Two film-tension levers, one on each side of a 2 mm aluminium web, need a common fixed pivot. With the web's middle as datum, the web has a reamed 2.98 mm hole. On each side a bronze bush with a 3.00 mm bore runs from 1.1 to 8.7 mm and carries a lever and a film roller; a DIN 6799 clip of size 2.3, 0.6 mm thick, must keep it on. Each side loads the pivot with up to 12 N, centred 5.4 mm out, while the lever rocks through 13°. Nothing may stand out beyond 10.3 mm on either side. Use is indoors, and 20,000 are needed a year.

One pin through the web serves both levers and keeps them in line. Its middle is 3.02 mm across, a press fit of 0.04 mm in the web. The journals are 2.96 mm: small enough to pass the 2.98 mm hole without scraping it, and 0.04 mm free in the bushes.

It is turned from 303, which cuts cleanly and needs no plating that would alter the fits. The load is small: 12 N acts 4.4 mm outside the web, so 53 N mm on a 2.96 mm journal gives about 21 MPa.

The clip grooves are 0.65 mm wide and begin 8.85 mm from the middle, which leaves each bush 0.15 mm of end play at the clip. The pin ends at 10.2 mm, just inside the limit, with broken edges to lead the bushes on.

CAD program (CadQuery, mm):

```python
"""Tension axle. Its middle is pressed through the web; a lever's bush runs on each half."""

import cadquery as cq

HALF = 9.5  # half the frame's width
WEB = 1  # half the middle web
EDGE_BREAK = 0.2
COVER_T = 0.8
SKIN = HALF + COVER_T


def mirrored(corners):
    """An outline from its half on one side of the x axis."""
    return corners + [(x, -y) for x, y in corners[::-1]]


BUSH_END = 8.7
CLIP_GROOVE, CLIP_GROOVE_D, CLIP_Y = 0.65, 2.3, BUSH_END + 0.15  # for DIN 6799 2.3
TENSION_AXLE = (3.02, 2.96, SKIN - 0.1)  # seat, journals, half length

seat, r, groove, end = TENSION_AXLE[0] / 2, TENSION_AXLE[1] / 2, CLIP_GROOVE_D / 2, TENSION_AXLE[2]
half = [(seat, WEB), (r, WEB + 0.1), (r, CLIP_Y), (groove, CLIP_Y), (groove, CLIP_Y + CLIP_GROOVE), (r, CLIP_Y + CLIP_GROOVE),
        (r, end - EDGE_BREAK), (r - EDGE_BREAK, end), (0, end)]
axle = cq.Workplane("XZ").polyline(mirrored(half)).close().revolve(360, (0, 0, 0), (0, 1, 0))

result = axle
```
